Under the arm's base there is a window for reaching the waist motor, so that its belt can be tightened while the arm stays bolted down. Design what closes it.

The window is 72 x 54 mm with 8 mm corners, in a 3 mm steel floor plate. Two M3 threads lie on its long centre line, 84 mm apart. The floor plate's underside is 3 mm above the surface that the base stands on. On its own stand there is an opening of 102 x 70 mm with 12 mm corners below, but during assembly the base sits on a flat bench, and nothing may touch. It only has to keep fingers and dust out, and is opened perhaps once a year. Quantity: 30 a year.

Only 3 mm is free under the floor plate, and screw heads have to fit in it as well. That settles the thickness. With 1 mm sheet and M3 button heads 1.65 mm high, the stack is 2.65 mm and clears a flat bench.

The hatch is a plain rectangle of 96 x 64 mm with 6 mm corners, laser-cut from DC01, tumbled and zinced. It overlaps the window by 12 mm at the ends, where the two 3.4 mm holes are, and by 5 mm along the sides. It also passes the 102 x 70 mm opening in the stand with 3 mm to spare along the edges and 1.8 mm at the corners, so it can be taken out downward.

Two screws are enough for a cover without load, and they are quick to undo from below. The sheet needs no bends or threads of its own.

The part in build123d (millimetres):

```python
"""Belt hatch."""

from build123d import *

DOWN = (Align.CENTER, Align.CENTER, Align.MAX)
Z = Vector(0, 0, 1)
CLEAR = {3: 3.4, 4: 4.5, 5: 5.5, 6: 6.6, 8: 9, 10: 12}


def ring(place, circle, count, z=0, start=0):
    return [place * Rot(0, 0, start + 360 * k / count) * Pos(circle / 2, 0, z) for k in range(count)]


BELT_HATCH_SIZE = (96, 64, 6)
BELT_HATCH_T = 1
BELT_HATCH_SCREWS = 84


def holes(places, d, depth):
    """Plain holes, down from each place."""
    with Locations(*places):
        Cylinder(d / 2, depth, align=DOWN, mode=Mode.SUBTRACT)


def rounded(length, width, radius):
    outline = Face.make_rect(length, width)
    return outline.fillet_2d(radius, outline.vertices()).outer_wire()


with BuildPart() as plate:
    extrude(Face(rounded(*BELT_HATCH_SIZE)), amount=BELT_HATCH_T, dir=Z)
    holes(ring(Location(), BELT_HATCH_SCREWS, 2, BELT_HATCH_T), CLEAR[3], BELT_HATCH_T)

result = plate.part
```
